If someone trips over a motor's cable, the pull must end at the jacket and never reach the plugs. One part should grip both cables inside the junction box, and come off with a hex key. We build 1,000 motors a year.

Origin: middle of the box's underside, x across, y rearward, z up. The part seats on a shelf at z 11.5, with M3 threads below at (−9.5, −19.25), (9.5, −19.25) and (10, −1.7). The lid's underside is at 17.

The power cable, 10 mm, lies along y at x 0 with its axis at z 9.5. The feedback cable, 9 mm, comes in from +x at y −10.5, axis at z 9. Both rest in round seats below, open at the top.

The power socket also needs holding down and against sliding. Its top is at z 12.2, it is centred on x −8.45, and its front end is at y −9.7. A lug 1.2 high and 2 long stands on that end.

The cables' tops stand at z 14.5 and 13.5, above the shelf, so a flat bar with a channel over each will press them into their seats. The channels are cut to squeeze each jacket by 0.8 mm. A rib across each, 1.5 wide and 1 high, bites 1 mm deeper and stops the jacket sliding. Tumbling takes the burrs off, so that the ribs grip without cutting.

It is milled from 6061 in two clampings. The bar is 5.2 mm high and ends at z 16.7, just under the lid. A screw head on top of that would foul, so the ears are cut down to 2 mm and the heads end at 16.5.

From the left ear a finger runs back over the power socket with 0.1 mm of play. A slot in it, 2.2 mm wide, drops over the 2 mm lug, so the same three screws also keep the socket from lifting or sliding when the plug is pulled.

The part in CadQuery (millimetres):

```python
"""Cable clamp. x and y run from the middle of the box; z runs up from the shelf, 11.5 above the box's underside."""

import cadquery as cq

M3_CLEAR = 3.4
MILL_R = 2.75  # inside corners of pockets
BOX_W = 32
BOX_L = 68
ROOM_X = 13
PAD_Z = 11.5
FLOOR_Z = 2.5
PAD_FRONT = -16.2
CLAMP_SCREWS = [(-9.5, -19.25), (9.5, -19.25), (10, -1.7)]  # the first two go on into the housing
CLAMP_H = 5.2
CLAMP_T = 2
CLAMP_EAR = 2.8
HEAD_ROOM = 3.1
CLAMP_SQUEEZE, RIB_H, RIB_W, RIB_SIDE, FINGER_X, FINGER_END, FINGER_PLAY = 0.8, 1, 1.5, 3, -8, -5.5, 0.1
POWER_D, POWER_Z = 10, 9.5
SIGNAL_D, SIGNAL_Z, SIGNAL_Y = 9, 9, -10.5  # entry in the wall at +x
POWER_PLUG = (8.3, 9.7, 6.2)
POWER_PLUG_X, POWER_SOCKET_AT, SOCKET_LUG = -8.45, -9.7, (4.5, 1.2, 2)


def outline(points):
    """A sketch from (x, y) corners, counter-clockwise; a third number rounds that corner."""
    corners = [p[:2] for p in points]
    sketch = cq.Sketch().polygon(corners + corners[:1])
    for x, y, *r in points:
        if r:
            sketch = sketch.reset().vertices(cq.selectors.NearestToPointSelector((x, y, 0))).fillet(r[0])
    return sketch.reset()


def pocket(x0, y0, x1, y1):
    return [(x0, y0, MILL_R), (x1, y0, MILL_R), (x1, y1, MILL_R), (x0, y1, MILL_R)]


(CLAMP_LEFT, CLAMP_FRONT), _, (CLAMP_ARM, CLAMP_BACK) = CLAMP_SCREWS
CLAMP_EARS = [pocket(-BOX_W, -BOX_L / 2, CLAMP_LEFT + HEAD_ROOM, CLAMP_FRONT + HEAD_ROOM), pocket(-CLAMP_LEFT - HEAD_ROOM, -BOX_L / 2, BOX_W, CLAMP_FRONT + HEAD_ROOM),
              pocket(0, CLAMP_BACK - HEAD_ROOM, BOX_W, BOX_L / 4)]
CLAMP_JAWS = [((0, CLAMP_FRONT, 0), 0, POWER_D - 0.5, POWER_Z + POWER_D / 2 - CLAMP_SQUEEZE - PAD_Z),  # place, turn, width and depth of the way for each jacket
              ((CLAMP_ARM, SIGNAL_Y, 0), 90, SIGNAL_D - 0.5, SIGNAL_Z + SIGNAL_D / 2 - CLAMP_SQUEEZE - PAD_Z)]
FINGER_Z = FLOOR_Z + POWER_PLUG[1] + FINGER_PLAY - PAD_Z
FINGER_RELIEF = pocket(-BOX_W, PAD_FRONT + 3, 0, 0)


def clamp_face():
    left, side, inner, ear, r = CLAMP_LEFT - CLAMP_EAR, CLAMP_ARM + CLAMP_EAR, CLAMP_FRONT + CLAMP_EAR, CLAMP_ARM - CLAMP_EAR, CLAMP_EAR - 0.1
    return outline([(left, CLAMP_FRONT - CLAMP_EAR, r), (side, CLAMP_FRONT - CLAMP_EAR, r), (side, CLAMP_BACK + CLAMP_EAR, r), (ear, CLAMP_BACK + CLAMP_EAR, r),
                    (ear, inner, MILL_R), (FINGER_X, inner, MILL_R), (FINGER_X, FINGER_END, 1), (left, FINGER_END, 1)])


clamp = cq.Workplane("XY").placeSketch(clamp_face()).extrude(CLAMP_H)
for corners in CLAMP_EARS:  # the screws' heads stay under the lid
    clamp = clamp.cut(cq.Workplane("XY", origin=(0, 0, CLAMP_T)).placeSketch(outline(corners)).extrude(CLAMP_H))
for place, turn, width, depth in CLAMP_JAWS:  # a rib across each way bites into the jacket
    way = cq.Workplane("XY", origin=place).transformed(rotate=(0, 0, turn))
    clamp = clamp.cut(way.rect(width, 4 * CLAMP_EAR).extrude(depth - RIB_H))
    clamp = clamp.cut(way.rarray(1, RIB_W + RIB_SIDE, 1, 2).slot2D(width, RIB_SIDE).extrude(depth))
# its finger holds the power socket down, and by its lug
clamp = clamp.cut(cq.Workplane("XY").placeSketch(outline(FINGER_RELIEF)).extrude(FINGER_Z))
clamp = clamp.cut(
    cq.Workplane("XY", origin=(POWER_PLUG_X, POWER_SOCKET_AT + SOCKET_LUG[2] / 2, 0))
    .box(ROOM_X, SOCKET_LUG[2] + 2 * FINGER_PLAY, FINGER_Z + SOCKET_LUG[1], centered=(True, True, False))
)
clamp = clamp.cut(cq.Workplane("XY").pushPoints(CLAMP_SCREWS).circle(M3_CLEAR / 2).extrude(CLAMP_H))

result = clamp
```
